This block forms the insides of two nylon housings in an injection mould. Datum: press axis at the parting face, z towards the cavity.

- Housings centred at (10, ±47): outside 40 x 60 x 47 mm, shrinkage included, corner radius 9, walls and roof 2, draft 1 degree.
- Pocket: x -35 to 60, y ±105, 40 deep, corner radius 10.5. M8 screws come from behind at (±22, ±93).
- 8 mm ejector pins at x 0 and 20, y ±26.5 and ±67.5; an 8 mm sprue puller at the centre.
- Melt arrives at the centre through a 6.8 mm sprue and leaves by gates in the cavity half at (0, ±17).
- Water passes the pocket floor at (-22, ±47), sealed there by O-rings.
- Two 10 mm springs, 29 long, enter the face x -35 at y ±78, z -12.5.
- They push open a slide, which shuts on that face down to z -25. Its two side cores run over the parting face and form a window in each housing: their tips, 17.8 x 7.8 mm, shut on the cores' sides at x -8, y ±47, z 8.
- 800 kN clamp, 60 MPa melt, 90 °C.
- 20 a year.

Cores and base are one block of P20, milled, so water can climb into each core without crossing a joint. P20 comes already hardened enough for 60 MPa and can be polished.

A 15 mm well runs 72 mm up from the back into each core and stops 13 mm under its top. Its mouth is threaded for a baffle that sends the water up one side and down the other. Straight 7 mm drillings link both wells in one loop, with threaded mouths for plugs.

The pin holes fit only over their last 20 mm and are 9 mm below that, which cuts friction and reaming. A runner 6 mm wide and 4.5 mm deep leads from the centre towards both gates.

Corners of 11 mm radius clear the pocket's 10.5 mm, and a 1.5 mm chamfer leads the block in.

The part in FreeCAD (millimetres):

```python
"""Core insert."""

import math

import FreeCAD as App
import Part
from FreeCAD import Vector

METRIC = {5: (0.8, 4.2, 5.5, 10), 6: (1, 5, 6.6, 11), 8: (1.25, 6.8, 9, 14), 12: (1.75, 10.2, 13.5, 20), 16: (2, 14, 17.5, 26)}
THREAD = {5: 9, 6: 11, 8: 14, 12: 22}  # blind thread depths
PLAY = 0.03
INSERT_W = 95
INSERT_L = 210
INSERT_X = 12.5
INSERT_R = 11
CORE_T = 40
LEAD_IN = 1.5
PART_W, PART_L, CORE_H, PART_R, PART_EDGE, WALL, DRAFT = 40, 60, 45, 9, 3, 2, 1
PART_X, PART_Y = 10, 47
RUNNER_D, RUNNER_L, RUNNER_DEPTH, RUNNER_R = 6, 31, 4.5, 2
SLIDE_T = 25
KICK_D, KICK_FITTED, KICK_Y = 10, 29, 78  # slide springs, 38 free
PIN_D = 8
PIN_LAND = 20
PULLER_D = 8
WATER_D = 7
PLUG_D = 8
PLUG_L = 8
PLUG_SUNK, PLUG_SPARE = 2, 3  # room before and behind a taper plug
PLUG_MOUTH = (9, 4.5)
BAFFLE_MOUTH = (18, 4.5)
LOOP_IN = -22
LOOP_OUT = 42
CORE_LOOP_Z = -20
WELL_D = 15
WELL_DEPTH = 72
BAFFLE_D = 16.662
BAFFLE_PLUG = 10


def corners(x, y):
    return [(-x, -y), (x, -y), (x, y), (-x, y)]


def pair(x, y):
    return [(x, -y), (x, y)]


PARTS, INSERT_SCREWS = pair(PART_X, PART_Y), corners(22, 93)
PINS = [(x + u, y + v) for x, y in PARTS for u, v in corners(10, 20.5)]
CENTRE = [(0, 0)]
PLUG_DEPTH, BAFFLE_DEPTH = PLUG_SUNK + PLUG_L + PLUG_SPARE, PLUG_SUNK + BAFFLE_PLUG + PLUG_SPARE
FRONT, FAR = INSERT_X - INSERT_W / 2, INSERT_X + INSERT_W / 2  # the inserts' sides; the slide shuts on the first
INSERT_OUTLINE = ((INSERT_X, 0), INSERT_W - PLAY, INSERT_L - PLAY, INSERT_R)
UP = Vector(0, 0, 1)
RIGHT = Vector(1, 0, 0)
LEFT = Vector(-1, 0, 0)
FORE = Vector(0, -1, 0)
CORE_WAYS = [(Vector(LOOP_OUT, INSERT_L / 2, CORE_LOOP_Z), FORE, INSERT_L / 2 + PART_Y + WATER_D / 2),
             *[(Vector(x, y, CORE_LOOP_Z), LEFT, FAR - LOOP_IN + WATER_D / 2) for x, y in pair(FAR, PART_Y)]]


def at(z, points):
    return [Vector(x, y, z) for x, y in points]


def holes(body, mouths, way, *steps):
    """Stepped holes; each step is a diameter and its depth from the mouth."""
    for d, depth in steps:
        body = body.cut([Part.makeCylinder(d / 2, depth, mouth, way) for mouth in mouths])
    return body


def drill_depth(m, depths=THREAD):
    return depths[m] + 2 * METRIC[m][0]


def tapped(body, mouths, way, m, depths=THREAD):
    return holes(body, mouths, way, (m, depths[m]), (METRIC[m][1], drill_depth(m, depths)))


def waterways(body, ways):
    for mouth, way, depth in ways:
        body = holes(body, [mouth], way, (WATER_D, depth), (PLUG_D, PLUG_DEPTH), PLUG_MOUTH)
    return body


def rounded_rectangle(centre, width, length, radius, z):
    cx, cy = centre
    middles = corners(width / 2 - radius, length / 2 - radius)
    arcs = [Part.makeCircle(radius, Vector(cx + x, cy + y, z), UP, start, start + 90)
            for (x, y), start in zip(middles, (180, 270, 0, 90))]
    edges = []
    for i, arc in enumerate(arcs):
        following = arcs[(i + 1) % 4]
        edges += [arc, Part.makeLine(arc.Vertexes[-1].Point, following.Vertexes[0].Point)]
    return Part.Wire(edges)


def edges_at(shape, z):
    return [e for e in shape.Edges if abs(e.CenterOfMass.z - z) < 1e-3]


def prism(centre, width, length, radius, z, height):
    return Part.Face(rounded_rectangle(centre, width, length, radius, z)).extrude(Vector(0, 0, height))


def housing_form(inset, height):
    width, length, radius = PART_W - 2 * inset, PART_L - 2 * inset, PART_R - inset
    lean = height * math.tan(math.radians(DRAFT))
    bottom = rounded_rectangle((0, 0), width, length, radius, 0)
    top = rounded_rectangle((0, 0), width - 2 * lean, length - 2 * lean, radius - lean, height)
    form = Part.makeLoft([bottom, top], True, True)
    return form.makeFillet(PART_EDGE - inset, edges_at(form, height))


def runner_form():
    r, z = RUNNER_D / 2, -RUNNER_DEPTH
    y = RUNNER_L / 2 - r
    outline = Part.Wire([
        Part.makeCircle(r, Vector(0, y, z), UP, 0, 180),
        Part.makeLine(Vector(-r, y, z), Vector(-r, -y, z)),
        Part.makeCircle(r, Vector(0, -y, z), UP, 180, 360),
        Part.makeLine(Vector(r, -y, z), Vector(r, y, z)),
    ])
    form = Part.Face(outline).extrude(Vector(0, 0, RUNNER_DEPTH))
    return form.makeFillet(RUNNER_R, edges_at(form, z))


height = CORE_T + CORE_H
core = prism(*INSERT_OUTLINE, -CORE_T, CORE_T)
core = core.makeChamfer(LEAD_IN, edges_at(core, -CORE_T))
housing = housing_form(WALL, CORE_H)
core = core.multiFuse([housing.translated(p) for p in at(0, PARTS)]).removeSplitter()
core = core.cut(runner_form())
core = holes(core, at(-CORE_T, PINS), UP, (PIN_D, height), (PIN_D + 1, height - PIN_LAND))
core = holes(core, at(-CORE_T, CENTRE), UP, (PULLER_D, CORE_T))
core = tapped(core, at(-CORE_T, INSERT_SCREWS), UP, 8)
core = holes(core, at(-CORE_T, PARTS), UP, (WELL_D, WELL_DEPTH), (BAFFLE_D, BAFFLE_DEPTH), BAFFLE_MOUTH)
core = holes(core, at(-CORE_T, pair(LOOP_IN, PART_Y)), UP, (WATER_D, CORE_T + CORE_LOOP_Z + WATER_D / 2))
core = waterways(core, CORE_WAYS)
core = holes(core, at(-SLIDE_T / 2, pair(FRONT, KICK_Y)), RIGHT, (KICK_D, KICK_FITTED))

result = core.removeSplitter()
Part.show(result)
```
